A gauge wheel's leg, a 70 mm square tube, slides in an upright column and is set at one of three heights by a 16 mm cross pin. Heights count from the upper pivot of the lift that carries the column. Two side plates, 80 mm apart, are welded to it from 30 mm above to 391 mm below that pivot, and the pin lies 242 mm below. Two threaded bosses of 23.8 mm diameter, 99 and 364 mm below, are welded in a front corner; their bolts press the leg against the far corner. The leg brings bending moments of 1.2 kN m sideways and 0.5 kN m fore and aft. Make 80 a year, for wet soil.

A stock tube of 80 × 80 × 4 mm in S355 fills the gap between the side plates and leaves 72 mm inside. By nominal sizes the leg has 1 mm of play on each side, but rolling tolerances can use that up. A tube 0.8 mm narrow with walls 0.4 mm too thick leaves 70.4 mm, and a leg can measure 70.7 mm before paint. A welded tube also has a bead along its seam inside. So order the tube with its inside seam removed, and try a painted leg in it before it is sawn and again after welding; a tube that jams is not used. The corner bolts take out the play that is left, so the bore needs no further machining.

The tube is sawn to 421 mm, the height of the side plates, so that they can be welded along its full length. The bosses stand 265 mm apart, and both bolts bear on the leg at each of its three heights.

The pin's 17.5 mm holes weaken the two walls that sideways bending loads most. There the section modulus is about 22,700 mm³. That gives 53 MPa sideways, plus 18 MPa from fore-and-aft bending.

The boss holes are 24 mm and go in diagonally through the corner. A drill would wander off a rounded edge, so a jig's bush guides it.

The model, in build123d:

```python
"""Column."""

from build123d import *

COLUMN = (80, 80, 4, 8)
COLUMN_Z = (-391, 30)
CHEEK_X = COLUMN[0] / 2
CLAMP_BOSS, CLAMP_BOSS_Z = (24, 34), (-99, -364)  # on the front corner: the bolts press the leg into the opposite one
LEG_PIN_HOLE = 17.5
LEG_PIN_Z = -242


def shape(corners, holes=(), windows=()):
    """A flat outline with its round holes and its windows (u, v, width, height, radius)."""
    with BuildSketch() as sketch:
        with BuildLine():
            Polyline(*[corner[:2] for corner in corners], close=True)
        make_face()
        for u, v, *radius in corners:
            if radius:
                fillet(sketch.vertices().sort_by_distance((u, v, 0))[0], radius[0])
        for u, v, d in holes:
            with Locations((u, v)):
                Circle(d / 2, mode=Mode.SUBTRACT)
        for u, v, width, height, radius in windows:
            with Locations((u, v)):
                RectangleRounded(width, height, radius, mode=Mode.SUBTRACT)
    return sketch.sketch


def between(u0, u1, v0, v1, *radius):
    return [(u0, v0, *radius), (u1, v0, *radius), (u1, v1, *radius), (u0, v1, *radius)]


def centred(width, height, *radius):
    return between(-width / 2, width / 2, -height / 2, height / 2, *radius)


def hollow(section):
    width, height, wall, radius = section
    return shape(centred(width, height, radius), windows=[(0, 0, width - 2 * wall, height - 2 * wall, radius - wall)])


def rod(start, way, d, length, mode=Mode.ADD):
    with Locations(Plane(start, z_dir=way)):
        Cylinder(d / 2, length, align=(Align.CENTER, Align.CENTER, Align.MIN), mode=mode)


def drill(start, way, d, depth):
    rod(start, way, d, depth, Mode.SUBTRACT)


X = Vector(1, 0, 0)
CORNER = Vector(-1, -1, 0).normalized()

with BuildPart() as part:
    extrude(Plane.XY.offset(COLUMN_Z[0]) * hollow(COLUMN), COLUMN_Z[1] - COLUMN_Z[0])
    drill((-CHEEK_X, 0, LEG_PIN_Z), X, LEG_PIN_HOLE, COLUMN[0])
    for z in CLAMP_BOSS_Z:
        drill((0, 0, z), CORNER, CLAMP_BOSS[0], COLUMN[0])

result = part.part
```
